Under the swinging head of a welding carriage, two pinions run round a toothed sector in the open. Fingers and loose leads must be kept out of both meshes.
Plan positions in mm from the swing axis, y rearward; depths below the head's flat underside:
- Sector: 42 outside radius. Pinions: 10 outside radius, at (-30, 40) and (21.1, 45.3). All gears lie from 1 to 9 deep.
- Fixing: M3 threads in the head at (-12, 47) and (40, 38), 6 deep.
- A crank sweeps a 29 radius about (-30, 40), from 10 deep downward. The guard also closes the space above it.
- A tray round that crank hangs from the guard by two M3 screws at (0.7, 61.5) and (-67.4, 36.7).
- The head turns while the sector stands still.
Grinding dust, damp, handling by hirers. 200 a year.

The guard is a flat plate whose openings follow the gears. I laser-cut it from 8 mm 5052 and anodise it black. The outline is irregular but has no bends, so it needs no tooling.

Screwed against the head, the 8 mm plate covers the gears to within 1 mm of their lower faces. A thin sheet below them would need spacers and would get in the crank's way. The thickness also gives the tray's M3 screws a full thread.

The edge toward the sector is an arc of 43 mm radius about the swing axis. It keeps 1 mm from the teeth at every angle of the head. Each pinion has an 11 mm radius opening, again with 1 mm to spare. Round the crank the plate widens to 33.5 mm radius, beyond the 29 mm sweep, and so forms a roof for the tray. The tray's thread at (-67.4, 36.7) sits in a small ear, the other in the plate itself. The fixing screws are countersunk from below, so nothing stands out toward the crank.

CAD program (FreeCAD, mm):

```python
"""Gear guard. It hangs under the head, keeps fingers and leads out of both meshes, and roofs the crank."""

import math

import FreeCAD as App
import Part
from FreeCAD import Vector

MODULE = 1
SECTOR_TEETH = 82
PINION_TEETH = 18
GEAR_W = 8
CENTRES = MODULE * (SECTOR_TEETH + PINION_TEETH) / 2
MOTOR_ANGLE = 65
CRANK_AT = (-30, 40)
GUARD_OUTLINE = [CRANK_AT, (-8, 64), (4, 68), (30, 60), (46, 46), (46, 22)]
GUARD_GAP, GUARD_SCREWS = 1, [(-12, 47), (40, 38)]
TRAY_R = 33.5
TRAY_BOSS = 10
TRAY_SCREWS_R = 37.5
CLEARANCE_HOLE = {3: 3.4, 4: 4.5, 5: 5.5, 6: 6.6}


def polar(radius, degrees):
    return radius * math.cos(math.radians(degrees)), radius * math.sin(math.radians(degrees))


MOTOR_AT = polar(CENTRES, MOTOR_ANGLE)
TRAY_SCREWS = [(CRANK_AT[0] + x, CRANK_AT[1] + y) for x, y in (polar(TRAY_SCREWS_R, angle) for angle in (35, 185))]


def disc(point, radius):
    """Round plate as thick as the guard."""
    return Part.makeCylinder(radius, GEAR_W, Vector(point[0], point[1], -GEAR_W))


def drilled(part, places, d, depth, lead=0.0):
    """Holes drilled upwards from the places."""
    for place in places:
        part = part.cut(Part.makeCylinder(d / 2, depth, place))
        if lead:
            part = part.cut(Part.makeCone(d / 2 + lead, d / 2, lead, place))
    return part


def countersunk(part, places, d, depth):
    """Clearance hole for a screw to ISO 10642."""
    return drilled(part, places, CLEARANCE_HOLE[d], depth, 1.12 * d - CLEARANCE_HOLE[d] / 2)


SECTOR_TIP = MODULE * (SECTOR_TEETH / 2 + 1)

outline = Part.makePolygon([Vector(x, y, 0) for x, y in GUARD_OUTLINE + GUARD_OUTLINE[:1]])
guard = Part.Face(outline).extrude(Vector(0, 0, -GEAR_W))
guard = guard.multiFuse([disc(CRANK_AT, TRAY_R)] + [disc(point, TRAY_BOSS / 2) for point in TRAY_SCREWS])
guard = guard.removeSplitter()

guard = guard.cut(disc((0, 0), SECTOR_TIP + GUARD_GAP))
for x, y in (CRANK_AT, MOTOR_AT):
    pinion = disc((x, y), MODULE * (PINION_TEETH / 2 + 1) + GUARD_GAP)
    # The seam faces the sector's axis, clear of the guard's walls
    pinion.rotate(Vector(x, y, 0), Vector(0, 0, 1), math.degrees(math.atan2(-y, -x)))
    guard = guard.cut(pinion)
guard = guard.removeSplitter()

# Upright edges along the sector's clearance
corners = [
    e
    for e in guard.Edges
    if abs(e.CenterOfMass.z + GEAR_W / 2) < 0.01
    and math.hypot(e.CenterOfMass.x, e.CenterOfMass.y) < SECTOR_TIP + GUARD_GAP + 0.01
]
guard = guard.makeFillet(1.5, corners)

guard = countersunk(guard, [Vector(x, y, -GEAR_W) for x, y in GUARD_SCREWS], 3, GEAR_W)
guard = drilled(guard, [Vector(x, y, -GEAR_W) for x, y in TRAY_SCREWS], 3, GEAR_W)

result = guard
Part.show(result)
```
